Floor member of a raised equipment deck. Seven lie side by side under the floor plate; two more of the same piece tie the deck's columns together lower down.

- As a joist it spans 3,681 mm between two beams, each 228.6 mm deep, with the tops level. Stay within the beams' depth.
- As a tie it spans the same 3,681 mm between column faces 228.6 mm wide.
- Pitch of the joists: 695 mm. Two floor plates meet along some of them, so both need a landing.
- Worst load: two feet of a pump, 5.2 kN each, at 0.80 and 1.94 m from one end.
- Sag: at most 12 mm.
- Quantity: 180 a year.

With free ends, the two pump feet give a largest moment of 6.75 kN m, under the foot near the middle. Box section 101.6 × 152.4 × 4.76 mm, set upright, has a modulus of about 95,000 mm³. That gives 71 MPa in S235 and a sag of about 6 mm, half of what is allowed.

The 101.6 mm top gives each of two meeting floor plates about 41 mm of flat to land on. The 152.4 mm depth leaves 76 mm of the beam's side free below it. A closed section also suits the second job, because a tie between columns may be pushed as well as pulled.

The piece is sawn square to 3,681 mm. It has no holes, so the same cut length serves all nine places. It is welded in and then painted.

The model, in CadQuery:

```python
"""Deck joist."""

import cadquery as cq

# width, height, wall
FRAME_TUBE = (228.6, 228.6, 6.35)
JOIST_TUBE = (101.6, 152.4, 4.76)
RAIL_TUBE = (63.5, 63.5, 2.3)
BEAM = FRAME_TUBE[0]
DECK_X = 2780
RAIL = RAIL_TUBE[0]
RAIL_BAY = (DECK_X - 3 * RAIL) / 2
DECK_DEPTH = 3 * RAIL_BAY + 4 * RAIL


def sawn(stock, length):
    """A length of stock along z about its middle."""
    w, h, wall = stock
    bore = (
        cq.Workplane("XY")
        .box(w - 2 * wall, h - 2 * wall, length)
        .edges("|Z")
        .fillet(wall)
    )
    return (
        cq.Workplane("XY")
        .box(w, h, length)
        .edges("|Z")
        .fillet(2 * wall)
        .cut(bore)
    )


def make_deck_joist():
    """Two more tie the columns at the sides."""
    return sawn(JOIST_TUBE, DECK_DEPTH - 2 * BEAM)


result = make_deck_joist()
```
